The base of a bench robot stands on M12 bolts on a 134 mm square and carries the turning arm, with 127 Nm about the vertical axis and 185 Nm of tipping at the floor. Measured from that axis and the floor, a reducer's 90 mm ring seats 108 mm up on twelve M4 screws on a 77 mm circle; its 110 mm flange turns above, at 135.5 to 152 mm, let into a shoulder whose lower face is at 144 mm; a stop dog 6.6 mm wide, spanning 76° between the centres of its round ends, slides 5 mm deep at 61 mm radius, 100° either way from the rear; a 58 × 7 mm bearing for the belt shaft sits at 46 to 53 mm; and a 60 mm square motor, 96 mm long, stands 86.7 mm behind on a plate whose seat is at 39 mm. A hatch closes the front at 48 mm, a cover the rear at 98 mm and a sheet the floor; 3,000 a year, indoors, IP40.

The reducer deck and the bearing web lie inside a closed barrel, so no plain steel core could be drawn out. At 3,000 a year I choose A356, gravity die cast over a sand core, with a 4 mm barrel wall.

The deck under the reducer is 7 mm thick. The web is a ring, 11.5 mm high, on two spokes, and its bearing seat is bored from above, in line with the reducer's seat, so that the long shaft runs true.

The rim is bored to 110.6 mm, which clears the flange by 0.3 mm and still leaves a 2.2 mm wall inside the dog's track; about 2.9 mm stands outside it, and 2.0 mm at the notch of the zero mark. The front, rear and floor openings let the core out and give access to motor, belt and leads.

The foot is 12 mm thick and spot-faced for washers. Tipping puts 185 / (2 × 0.134) = 0.7 kN on a bolt, which is little for M12.

The model, in CadQuery:

```python
"""Base."""

import math
import cadquery as cq

WALL = 4  # cast links
STOCK = 1.2  # on cast faces that are machined
SPOT = 0.5  # depth of a spot face
DRAFT = 0.012  # a side, for each mm along the pull
LEAD_IN = 0.5
PITCH = {3: 0.5, 4: 0.7}
MARK_W, MARK_L = 3, 5  # zero marks
DRILL_POINT = math.tan(math.radians(20))


def rect(u0, u1, v0, v1, r):
    return [(u0 + r, v0 + r, r), (u1 - r, v0 + r, r), (u1 - r, v1 - r, r), (u0 + r, v1 - r, r)]


def polar(at, r, angle):
    return at[0] + r * math.cos(math.radians(angle)), at[1] + r * math.sin(math.radians(angle))


def both(points):
    """Points and their mirror images across u = 0."""
    return [(side * u, v) for side in (-1, 1) for u, v in points]


def both_v(points):
    return [(u, side * v) for side in (-1, 1) for u, v in points]


def arcs(chain, inset=0):
    """Start, middle and end of each arc of a chain; straight tangents join them."""
    ways = [
        math.degrees(math.atan2(b[1] - a[1], b[0] - a[0]) - math.acos((a[2] - b[2]) / math.dist(a[:2], b[:2])))
        for a, b in zip(chain, chain[1:] + chain[:1])
    ]
    found = []
    for k, (u, v, r) in enumerate(chain):
        sweep = (ways[k] - ways[k - 1]) % 360
        found.append([polar((u, v), r - inset, ways[k - 1] + sweep * part) for part in (0, 0.5, 1)])
    return found


def outline(chain, plane, level, inset=0):
    bows = arcs(chain, inset)
    wire = cq.Workplane(plane).workplane(offset=level).moveTo(*bows[-1][2])
    for start, middle, end in bows:
        wire = wire.lineTo(*start).threePointArc(middle, end)
    return wire.close()


def prism(chain, plane, start, end, inset=0):
    """A chain extruded from one level to another."""
    return outline(chain, plane, start, inset).extrude(end - start)


def turned(plane, profile, at=((0, 0),)):
    """A closed profile of (r, level) revolved about the plane's normal at each point."""
    body = cq.Workplane("XZ").polyline(profile).close().revolve(360, (0, 0), (0, 1)).val()
    return cq.Workplane(plane).pushPoints(at).eachpoint(lambda loc: body.moved(loc), True)


def rounds(at, d, z0, z1):
    """Upright cylinders."""
    return cq.Workplane("XY", origin=(0, 0, z0)).pushPoints(at).circle(d / 2).extrude(z1 - z0)


def seat(top, floor, d):
    """A bore with a lead-in."""
    r = d / 2
    return turned("XY", [(0, floor), (r, floor), (r, top - LEAD_IN), (r + LEAD_IN, top), (0, top)])


def tapped(plane, at, size, face, depth):
    """Tapped holes from the level face; depth is that of the thread, signed along the plane's normal."""
    way = math.copysign(1, depth)
    core, floor = (size - PITCH[size]) / 2, face + depth
    deep = floor + way * 2 * PITCH[size]
    return turned(
        plane,
        [(0, deep + way * core * DRILL_POINT), (core, deep), (core, floor), (size / 2, floor), (size / 2, face), (0, face)],
        at,
    )


GEAR_1_FLANGE_D, GEAR_1_RING_D = 110, 90
PULLEY_BEARING = (45, 58, 7)  # 6809, with C3 clearance
STOP_R, STOP_W, STOP_DEPTH = 61, 7, 5
STOP_HALF = 100 + 38  # travel, and half the angle of the dog
FLANGE_PLAY = 0.6  # the fixed link is bored this much wider than the gear's flange, which leaves its track an inner wall
BRACKET_HOLE = 12.5  # the harness is tied to brackets of folded strip
FOOT, FOOT_H = rect(-80, 92, -80, 80, 10), 12
FOOT_HOLES = both(both_v([(67, 67)]))  # M12 bolts on a 134 mm square
BASE_PARTING = 10
BARREL_R, BASE_H = 69, 143
BOX_X, BOX_TOP, BOX_R = 98, 140, 14
BOX = [(-48.6, 0, 1), (48.6, 0, 1), (34, BOX_TOP - BOX_R, BOX_R), (-34, BOX_TOP - BOX_R, BOX_R)]
HATCH_X = -48
HATCH = rect(-45, 45, 14, 124, 6)
HATCH_WINDOW = rect(-33, 33, 22, 98, 4)
FLOOR_WINDOW = [(0, 0, 58), (54, -32, 12), (54, 32, 12)]
FLOOR_RECESS = [(u, v, r + 8) for u, v, r in FLOOR_WINDOW]
FLOOR_Z = 3
GEAR_1_Z, DECK_Z, SHELF_Z = 108, 101, 129
MOTOR_1_Z = 39
WEB_Z, WEB_T, WEB_R = 46, PULLEY_BEARING[2], 34  # carries the bearing that takes the pull of belt 1
BASE_BRACKET_Y, BASE_BRACKET_Z = 50, WEB_Z - 1
EARTH_AT = (-38, 104)
HATCH_BOLTS = both([(39, 20), (39, 72), (39, 118)])
REAR_BOLTS = both([(39.5, 20), (41.5, 70), (39.5, 130)])
FLOOR_BOLTS = both_v([(-54, 31), (0, 62), (62, 46)])
PLATE_1_BOLTS = both_v([(44, 36), (58, 36)])
BASE_BRACKET_BOLTS = both(both_v([(BRACKET_HOLE, BASE_BRACKET_Y)]))
BASE_PLUG, BASE_PLUG_X = (0, 135), -66  # a plug screw


def barrel(inset=0, top=BASE_H + STOCK, bottom=0):
    walls = [(BARREL_R - inset - DRAFT * (z - FOOT_H), z) for z in (bottom, top)]
    return turned("XY", [(0, bottom), *walls, (0, top)])


def base_skin():
    foot = cq.Workplane(
        obj=cq.Solid.makeLoft(
            [outline(FOOT, "XY", z, inset).val() for z, inset in ((-STOCK, 0.3), (BASE_PARTING, 0), (FOOT_H, 0.1))],
            True,
        )
    )
    foot = foot.faces(">Z").edges().fillet(1.5)
    return (
        barrel(top=BASE_H + 15, bottom=-10)
        .union(prism(BOX, "YZ", 20, BOX_X + STOCK))
        .intersect(cq.Workplane("XY", origin=(0, 0, 5)).box(200, 160, 195, centered=(True, True, False)))
        .edges(cq.selectors.BoxSelector((40, -60, 20), (68, 60, BOX_TOP + 1)))
        .fillet(6)
        .intersect(
            cq.Workplane("XY", origin=(0, 0, BASE_PARTING)).box(
                200, 160, BASE_H + STOCK - BASE_PARTING, centered=(True, True, False)
            )
        )
        .union(foot)
    )


def base_web():
    """A bearing ring on two spokes that widen for the cable brackets."""
    bore, top = PULLEY_BEARING[1] / 2 - 1.5, WEB_Z + WEB_T
    half = BRACKET_HOLE + 4.5
    return (
        prism(rect(-4.5, 4.5, bore + 1, BARREL_R, 4), "XY", WEB_Z, top)
        .union(prism(rect(-half, half, BASE_BRACKET_Y - 6, BARREL_R, 4), "XY", WEB_Z, WEB_Z + WALL))
        .mirror("XZ", union=True)
        .union(cq.Workplane("XY", origin=(0, 0, WEB_Z - 3.5)).circle(WEB_R).circle(bore).extrude(WEB_T + 4.5))
        .union(rounds(BASE_BRACKET_BOLTS, 7, BASE_BRACKET_Z - STOCK, top))
    )


def base_room():
    """The inside."""
    room = (
        barrel(WALL, SHELF_Z - WALL, FOOT_H)
        .union(prism(rect(-44, 44, 14, SHELF_Z - WALL, 10), "YZ", 20, 64))
        .union(prism(rect(-44, 44, 14, BOX_TOP - WALL, 10), "YZ", 63.5, BOX_X + 4))
        .union(prism(FLOOR_WINDOW, "XY", 0, 20))
        .cut(
            cq.Workplane("XY", origin=(-80, 0, BASE_PARTING - 1)).box(
                HATCH_X + 85, 160, BASE_H - BASE_PARTING + 1, centered=(False, True, False)
            )
        )
        .cut(rounds([(0, 0)], GEAR_1_RING_D + 10, DECK_Z, SHELF_Z))
        .cut(base_web())
    )
    # screw bosses, each tied by a rib to the nearest wall
    for u, v in [*REAR_BOLTS, EARTH_AT]:
        away = math.degrees(math.atan2(v - min(max(v, 55), 100), u))
        room = room.cut(prism([(u, v, 4.5), (*polar((u, v), 26, away), 3.5)], "YZ", BOX_X - 12, BOX_X + 5))
    for y0, y1 in ((-70, -31.5), (31.5, 70)):
        room = room.cut(prism(rect(38, 64, y0, y1, 4), "XY", MOTOR_1_Z + 1, MOTOR_1_Z + 8))
    gear_room = (
        rounds([(0, 0)], PULLEY_BEARING[1] + 7, DECK_Z - 1, GEAR_1_Z + STOCK)
        .union(rounds([(0, 0)], GEAR_1_RING_D - 3, GEAR_1_Z + STOCK, SHELF_Z))
        .union(rounds([(0, 0)], GEAR_1_FLANGE_D - 2, SHELF_Z, BASE_H + 4))
    )
    return (
        room.cut(rounds(PLATE_1_BOLTS, 8, MOTOR_1_Z - 1, MOTOR_1_Z + 2))
        .union(gear_room)
        .union(prism(FLOOR_RECESS, "XY", -4, FLOOR_Z - STOCK, STOCK))
        .union(prism(HATCH_WINDOW, "YZ", HATCH_X - 3, HATCH_X + 6))
        .union(prism(HATCH, "YZ", -72, HATCH_X - STOCK, STOCK))
    )


blank = base_skin().cut(base_room())

# machined faces at the bottom, the top and the rear
piece = blank.intersect(
    cq.Workplane("XY", origin=(-100, 0, 0)).box(BOX_X + 100, 200, BASE_H, centered=(False, True, False))
)

# from below
guide_pins = turned(
    "XY",
    [(0, 8.6 + 2.9 * DRILL_POINT), (2.9, 8.6), (2.9, 8), (3, 8), (3, 0), (0, 0)],
    both_v([(-30, 72)]),
)  # for the floor's two guide pins
piece = (
    piece.cut(prism(FLOOR_RECESS, "XY", -1, FLOOR_Z))
    .cut(rounds(FOOT_HOLES, 13.5, 0, FOOT_H + 1))
    .cut(guide_pins)
    .cut(tapped("XY", FLOOR_BOLTS, 3, FLOOR_Z, 6))
    .cut(rounds(PLATE_1_BOLTS, 10, MOTOR_1_Z - 2, MOTOR_1_Z))
    .cut(tapped("XY", PLATE_1_BOLTS, 4, MOTOR_1_Z, 9.5))
    .cut(rounds(BASE_BRACKET_BOLTS, 9, BASE_BRACKET_Z - 2, BASE_BRACKET_Z))
    .cut(tapped("XY", BASE_BRACKET_BOLTS, 3, BASE_BRACKET_Z, 5))
)

# from above
outer, inner = STOP_R + STOP_W / 2, STOP_R - STOP_W / 2
track = (
    cq.Workplane("XY", origin=(0, 0, BASE_H - STOP_DEPTH))
    .moveTo(*polar((0, 0), outer, -STOP_HALF))
    .threePointArc((outer, 0), polar((0, 0), outer, STOP_HALF))
    .threePointArc(
        polar(polar((0, 0), STOP_R, STOP_HALF), STOP_W / 2, STOP_HALF + 90),
        polar((0, 0), inner, STOP_HALF),
    )
    .threePointArc((inner, 0), polar((0, 0), inner, -STOP_HALF))
    .threePointArc(
        polar(polar((0, 0), STOP_R, -STOP_HALF), STOP_W / 2, -STOP_HALF - 90),
        polar((0, 0), outer, -STOP_HALF),
    )
    .close()
    .extrude(STOP_DEPTH + 1)
)
# A notch in the rim of the joint's face. The other link has its like; at the axis's zero they are in line and a 3 mm gauge pin lies in both.
mark = (
    cq.Workplane("XY", origin=(0, 0, BASE_H - MARK_L))
    .pushPoints([polar((0, 0), 68 + MARK_W, 110)])
    .slot2D(3 * MARK_W, MARK_W, 110)
    .extrude(MARK_L + 1)
)
deck_holes = (
    cq.Workplane("XY", origin=(0, 0, DECK_Z - 1))
    .polarArray(77 / 2, 15, 360, 12)
    .circle(4.5 / 2)
    .extrude(GEAR_1_Z - DECK_Z + 1)
)
piece = (
    piece.cut(seat(BASE_H, SHELF_Z + SPOT, GEAR_1_FLANGE_D + FLANGE_PLAY))
    .cut(seat(SHELF_Z, GEAR_1_Z, GEAR_1_RING_D))
    .cut(seat(WEB_Z + WEB_T + 1, WEB_Z - 0.5, PULLEY_BEARING[1]))  # in line with the gear's seat
    .cut(deck_holes)
    .cut(track)
    .cut(mark)
    .cut(rounds(FOOT_HOLES, 29, FOOT_H - 1, FOOT_H + 1))  # for ISO 7089 washers of 24 mm
)

# from the hatch's side
plug_seat = cq.Workplane("YZ", origin=(-BARREL_R, 0, 0)).pushPoints([BASE_PLUG]).circle(5.5).extrude(BASE_PLUG_X + BARREL_R)
piece = (
    piece.cut(prism(HATCH, "YZ", -BARREL_R - 1, HATCH_X))
    .cut(tapped("YZ", HATCH_BOLTS, 3, HATCH_X, 6))
    .cut(plug_seat)
    .cut(tapped("YZ", [BASE_PLUG], 4, BASE_PLUG_X, 6.4))
)

# from the rear
piece = piece.cut(tapped("YZ", REAR_BOLTS, 4, BOX_X, -8.4)).cut(tapped("YZ", [EARTH_AT], 4, BOX_X, -7.8))

result = piece
```
